The last spur gear in the train that tilts a robot's wrist sits on a reducer's input shaft.

Distances are from the shaft's shoulder, outward.

- Shaft: six-tooth spline to ISO 14, 21 × 25 × 5 mm, 31 mm long up to a circlip.
- The mating gear has 42 teeth of module 2.5, at a centre distance of 157.5 mm. Its teeth lie from 13 to 31 mm.
- Screw heads on the reducer reach 10 mm out from the shoulder's plane, between radii of 66 and 84 mm, and turn at another speed.
- Torque: 108 N m rated, 237 at peak, in both directions.
- Little backlash: the wrist must position finely. The reducer has a ratio of 29.
- Runs in oil.
- 500 a year.

At module 2.5, a centre distance of 157.5 mm asks for 126 teeth in all, so this gear has 84. The peak force on a tooth is 237 / 0.105 = 2.3 kN, and it reverses.

I turn the blank from 16MnCr5, broach the spline, hob the teeth, case harden it and grind the bore and the teeth. The teeth get a hard skin on a tough core, and so do the spline flanks.

The toothed disc is 18 mm thick, as wide as its mate. A 45 mm hub, 13 mm long, stands on the shoulder and lifts the disc 3 mm clear of the turning screw heads. The hub also brings the spline to its full 31 mm. At peak the flanks carry 237 / 0.0115 = 20.6 kN, which is 55 MPa if all six bear evenly, and about 90 if they share it unevenly.

The spline has 0.08 mm of play on its width, so the gear slides on by hand. Tooth thickness is cut 0.15 mm under nominal for backlash. The spline gives away more than the teeth: 0.08 / 11.5 lets the gear turn 0.40°, while the mesh, with the mate's teeth cut alike, gives 0.3 / 105, or 0.16°. Divided by the reducer's 29, the two come to 0.02° at the wrist.

The model, in CadQuery:

```python
"""A5 input gear. z = 0 is the disc's outer face, 31 mm out from the shaft's shoulder; z runs inward, to the hub's end on the shoulder."""

import math
import cadquery as cq

SLIP = 0.02
MODULE = 2.5
BACKLASH = 0.15
GEAR_FACE = 18
A5_INPUT_Z = 84
SPLINES, SPLINE_ROOT, SPLINE_TIP, SPLINE_WIDTH, SPLINE_HUB, SPLINE_PLAY = 6, 21, 25, 5, 13, 0.08  # ISO 14; A5's 108 N m (237 at peak) press its flanks with 41 MPa (90)
HUB = 45


def polar(r, angle):
    return r * math.cos(math.radians(angle)), r * math.sin(math.radians(angle))


def involute_outline(teeth):
    pitch, pressure = MODULE * teeth / 2, math.radians(20)
    base, root, tip = pitch * math.cos(pressure), pitch - 1.25 * MODULE, pitch + MODULE

    def half_tooth(r):
        roll = math.acos(min(base / r, 1))
        return math.degrees((math.pi * MODULE / 2 - BACKLASH) / (2 * pitch) + math.tan(pressure) - pressure - math.tan(roll) + roll)

    radii = [root + (tip - root) * k / 4 for k in range(5)]
    profile = cq.Workplane("XY").moveTo(*polar(root, -half_tooth(root)))
    for k in range(teeth):
        middle, following = 360 * k / teeth, 360 * (k + 1) / teeth
        rise, fall = ([polar(r, middle + s * half_tooth(r)) for r in radii] for s in (-1, 1))
        profile = (
            profile.spline(rise[1:], includeCurrent=True)
            .threePointArc(polar(tip, middle), fall[-1])
            .spline(fall[-2::-1], includeCurrent=True)
            .lineTo(*polar(root, following - half_tooth(root)))
        )
    return profile.close()


end = GEAR_FACE + SPLINE_HUB
r = (SPLINE_ROOT + SLIP) / 2

wheel = involute_outline(A5_INPUT_Z).extrude(GEAR_FACE)
hub = cq.Workplane("XY", origin=(0, 0, GEAR_FACE)).circle(HUB / 2).extrude(SPLINE_HUB)
bore = (
    cq.Workplane("XZ")
    .polyline([(0, 0), (0, end), (r + 0.5, end), (r, end - 0.5), (r, 0.5), (r + 0.5, 0)])
    .close()
    .revolve(360, (0, 0), (0, 1))
)
wheel = wheel.union(hub).cut(bore)

# each bar cuts two opposite spline grooves
bar = cq.Workplane("XY").rect(SPLINE_TIP + 0.2, SPLINE_WIDTH + SPLINE_PLAY).extrude(end)
for k in range(SPLINES // 2):
    wheel = wheel.cut(bar.rotate((0, 0, 0), (0, 0, 1), 360 * k / SPLINES))

result = wheel
```
